On a lawn sprinkler, a threaded sleeve screws down into a cast zinc socket and has no shoulder to stop it. A nut must hold it at its set height.

- The sleeve's thread is M16 x 1 and stands 6.5 mm out of the socket. Above 7.5 mm the sleeve is 17 mm across, so the nut goes on from the sleeve's lower end.
- The socket's flat top is 21.8 mm across, with the 16 mm thread in its middle.
- The rotating head drags the sleeve only in the tightening sense.
- The user slackens the nut with a common spanner to clean the head, and handles it with bare hands.
- It is in plain view, outdoors and wet.
- Volume: 100,000 a year, as cheap as it can be.

A zinc die casting with a cored hole needs only tapping, and wastes less metal than parting a nut from hexagon bar. Chrome plating protects it and matches a bright head.

It is 21 mm across flats, so the flats stay within the socket's top and a standard spanner fits. That leaves 2.5 mm of metal round the thread at the flats. The height of 4 mm gives nearly four pitches of thread and fits below the sleeve's wider part.

A countersink to 16.8 mm opens the upper face, because the sleeve's foot enters from that side. The flat lower face bears on the socket. Corners are rounded to 1.5 mm and the top edge to 0.8 mm for bare hands. The sides have 1.5 degrees of draft to leave the die.

The model, in CadQuery:

```python
"""Lock nut."""

import math

import cadquery as cq

STEM_D = 16
SHORT_DRAFT = 1.5
NUT_AF = 21
NUT_H = 4
NUT_CORNER_R = 1.5
NUT_EDGE_R = 0.8
NUT_SINK_D = 16.8


def nut_outside():
    plan = (
        cq.Sketch()
        .regularPolygon(NUT_AF / 2 / math.cos(math.radians(30)), 6, angle=30)
        .vertices()
        .fillet(NUT_CORNER_R)
        .reset()
    )
    return (
        cq.Workplane("XY")
        .placeSketch(plan)
        .extrude(NUT_H, taper=SHORT_DRAFT)
        .faces(">Z")
        .edges()
        .fillet(NUT_EDGE_R)
    )


result = (
    nut_outside()
    .faces(">Z")
    .workplane(origin=(0, 0, NUT_H))
    .cskHole(STEM_D, NUT_SINK_D, 90)
)
```
